The robot's brake-release buttons sit on a small circuit board, which needs a weatherproof housing on the column's left side.

Zero is the middle of the button row, on a milled pad; coordinates are rearward / up, in mm. The pad has corners at −198/44, −114/−110, −36/−112, −28/−64, 16/−64, 54/16, 48/100, −30/48 and −110/38. It surrounds a pocket with corners at −142/16, −92/−64, −12/−64, 34/20, 30/58 and −30/26. M6 threads are at −174/28, −102/−92, −54/−94 and 37/78, 12 to 18 mm inside the pad's edge.

The row rises rearward at 68 degrees: six 7 mm plungers, 13 mm apart. They stand 20 mm off the board and should end 2 mm proud of your outer face. The board, 88 x 40 mm, has M3 holes 40.5 mm either way along the row and 12 mm to its front side. A 3 mm guard plate goes over the buttons, with M3 screws 44 mm either way. Add a 16 mm service hole at −71/5; a snap-in plug closes it.

Expect sparks, splashes and 50 N thumbs. 600 a year.

The pad is an odd three-cornered shape and the board needs posts inside, so a casting suits better than folded sheet. I use A356, sand cast, with 5 mm walls that a thumb will not flex.

An 8 mm flange follows the pad and takes the four M6 screws. It is milled flat and bedded in sealant, which needs no gasket of this awkward outline. With the pocket that the brief gives, it leaks at the bottom: from about −25 to −19 the pocket's edge and the pad's edge both lie at −64, so the flange has no land there, and a slot about 6 mm long and 4 mm high leads into the pocket. A flat flange cannot close that slot, so I ask the column's designer to raise the pocket's lower edge 8 mm, to −56, by thickening the wall beneath it. The cover's own hollow ends at −56 there too, so the sealant gets 8 mm of land. Until the column has this, the housing is not weatherproof. From the flange the sides lean in toward a flat top, 58 mm off the pad, so the pattern draws freely.

Two posts hold the board 18 mm behind the outer face. The 20 mm plungers then end 2 mm proud, still 1 mm below the guard plate's surface, so a passing sleeve does not release a brake. Their holes are 8 mm, half a millimetre clear all round. Nothing seals that gap, so splashes at the buttons are the weak spot and have to be tested.

Everything is drilled after casting: the screw holes and board threads from inside, the buttons, guard threads and service hole from outside.

CAD program (build123d, mm):

```python
"""Panel cover, in the robot's coordinates: x rearward, y to the right, z up.

The brief's zero lies at (-220, -84, 440); the cover stands out from the pad toward -y.
"""

import math
from collections import namedtuple
from functools import cache
from build123d import *

X, Y, Z, O = Vector(1, 0, 0), Vector(0, 1, 0), Vector(0, 0, 1), Vector(0, 0, 0)
Holes = namedtuple("Holes", "points out d depth tapped", defaults=[False])


def polar(radius, angle):
    return radius * math.cos(math.radians(angle)), radius * math.sin(math.radians(angle))


def facing(at, out, across=None):
    """The place whose z points along out, and whose x along across."""
    out = Vector(out).normalized()
    return Plane(at, across or (Y if abs(out.X) > 0.999 else X if abs(out.X) < 0.001 else Z.cross(out)), out).location


def on_side(y, points):
    return [Vector(x, y, z) for x, z in points]


def side(y):
    """The plane at y whose coordinates are x and z; its normal is -y."""
    return Plane.XZ.offset(-y)


STOCK = 3
DRAFT = 2
PITCH = {3: 0.5, 4: 0.7, 5: 0.8, 6: 1, 8: 1.25, 10: 1.5, 12: 1.75, 14: 1.5, 16: 2, 20: 1.5, 32: 1.5}  # M14, M20 and M32 are fine threads
CLEAR = {3: 3.4, 4: 4.5, 5: 5.5, 6: 6.6, 8: 9, 10: 11, 12: 13.5, 16: 17.5}
FRAME_NEAR = -80
PANEL_FACE = FRAME_NEAR - 4
PANEL_FOOT = [(-418, 484, 12), (-334, 330, 30), (-256, 328, 20), (-248, 376, 4), (-204, 376, 20), (-166, 456, 40), (-172, 540, 10), (-250, 488, 150), (-330, 478, 150)]
PANEL_SCREWS = on_side(PANEL_FACE, [(-394, 468), (-322, 348), (-274, 346), (-183, 518)])
PANEL_FLANGE, PANEL_TOP, PANEL_WALL, BRAKE_BOARD_Y = 8, -142, 5, -124
PANEL_SKIRT = [(-392, 466, 12), (-268, 480, 60), (-204, 506, 20), (-169, 478, 20), (-210, 379, 20), (-282, 379, 20)]
PANEL_CROWN = [(-346, 462, 10), (-268, 477, 60), (-206, 502, 18), (-173, 477, 18), (-212, 382, 18), (-262, 382, 18)]
BUTTONS_AT = Vector(-220, PANEL_TOP, 440)
BUTTON_ANGLE = 68
BUTTON_PITCH = 13
BUTTON_HOLES, GUARD_SCREW_HOLES = [(BUTTON_PITCH * (k - 2.5), 0, 9) for k in range(6)], [(s * 44, 0, CLEAR[3]) for s in (-1, 1)]
BUTTON_ROW = on_side(0, [polar(1, BUTTON_ANGLE)])[0]
BUTTONS, GUARD_SCREWS = [[BUTTONS_AT + BUTTON_ROW * u for u, _, _ in holes] for holes in (BUTTON_HOLES, GUARD_SCREW_HOLES)]
SERVICE_PLUG, SERVICE_HOLE = Vector(-291, PANEL_TOP, 445), 16
BRAKE_BOARD_HOLES = [(-40.5, -12), (40.5, -12)]
BRAKE_BOARD_AT = BUTTONS_AT + Y * (BRAKE_BOARD_Y - PANEL_TOP)
BRAKE_BOARD_SCREWS = [(facing(BRAKE_BOARD_AT, Y, BUTTON_ROW) * Pos(u, v)).position for u, v in BRAKE_BOARD_HOLES]
PANEL_HOLES = [Holes(PANEL_SCREWS, Y, CLEAR[6], PANEL_FLANGE + 1), Holes(BUTTONS, -Y, 8, PANEL_WALL + 1), Holes([SERVICE_PLUG], -Y, SERVICE_HOLE, PANEL_WALL + 1),
               Holes(GUARD_SCREWS, -Y, 3, PANEL_WALL + 1, True), Holes(BRAKE_BOARD_SCREWS, Y, 3, 8, True)]


def outline(corners, inset=0):
    """A face from corners (u, v) or (u, v, radius)."""
    turning = sum(a[0] * b[1] - a[1] * b[0] for a, b in zip(corners, [*corners[1:], corners[0]]))
    with BuildSketch() as sketch:
        Polygon(*[c[:2] for c in corners][::1 if turning > 0 else -1], align=None)
        for u, v, radius in (c for c in corners if len(c) == 3):
            fillet(sketch.vertices().sort_by_distance((u, v, 0))[0], radius)
        if inset:
            offset(amount=-inset)
    return sketch.face()


def spin(profile, at=O, axis=Z, mode=Mode.ADD):
    """Revolves a profile of (radius, height) about an axis."""
    revolve(facing(at, axis) * (Plane.XZ * outline(profile)), Axis(at, axis), mode=mode)


def pad(plane, corners, height, edge=0, draft=DRAFT, inset=0, mode=Mode.ADD):
    """A drafted extrusion with a rounded top edge; a negative height goes against the plane's normal."""
    with BuildPart() as block:
        flip = 1 if height > 0 else -1
        extrude(outline([(u, flip * v, *r) for u, v, *r in corners], inset), abs(height), taper=draft)
        if edge:
            fillet(block.edges().group_by(Axis.Z)[-1], edge)
    add(plane.location * Rot(90 - 90 * flip, 0, 0) * block.part, mode=mode)


def turned(profile):
    with BuildPart() as part:
        spin(profile)
    return part.part


def bosses(points, out, d, height, edge=2, mode=Mode.ADD):
    """Drafted round bosses whose tops lie at the points."""
    boss = turned([(0, -height), (d / 2 + height * math.tan(math.radians(DRAFT)), -height), (d / 2, 0, edge), (0, 0)])
    add([facing(p, out) * boss for p in points], mode=mode)


def drilled_depth(holes):
    return holes.depth + 3 * PITCH[holes.d] if holes.tapped else holes.depth


def drill_size(holes):
    return round(holes.d - PITCH[holes.d] + 0.01, 1) if holes.tapped else holes.d


def drill(groups):
    bits = []
    for holes in groups:
        r, deep = drill_size(holes) / 2, drilled_depth(holes)
        thread = [(holes.d / 2, -holes.depth), (r, -holes.depth)] if holes.tapped else []
        bit = turned([(0, 0.5), (holes.d / 2, 0.5), *thread, (r, -deep), (0, -deep - 0.6 * r)])
        bits += [facing(p, holes.out) * bit for p in holes.points]
    if bits:
        add(bits, mode=Mode.SUBTRACT, clean=False)


@cache
def panel_cover_casting():
    with BuildPart() as cover:
        pad(side(PANEL_FACE + STOCK), PANEL_FOOT, PANEL_FLANGE + STOCK, 3)
        loft([side(PANEL_FACE - 2) * outline(PANEL_SKIRT), side(PANEL_TOP) * outline(PANEL_CROWN)])
        fillet(cover.edges().group_by(Axis.Y)[0], 5)
        loft([side(PANEL_FACE + STOCK + 1) * outline(PANEL_SKIRT, PANEL_WALL), side(PANEL_TOP + PANEL_WALL) * outline(PANEL_CROWN, PANEL_WALL)], mode=Mode.SUBTRACT)
        bosses(BRAKE_BOARD_SCREWS, Y, 8, BRAKE_BOARD_Y - PANEL_TOP - 2, 0.5)
    return cover.part


with BuildPart() as cover:
    add(panel_cover_casting())
    split(bisect_by=side(PANEL_FACE), keep=Keep.TOP)
    drill(PANEL_HOLES)

result = cover.part
```
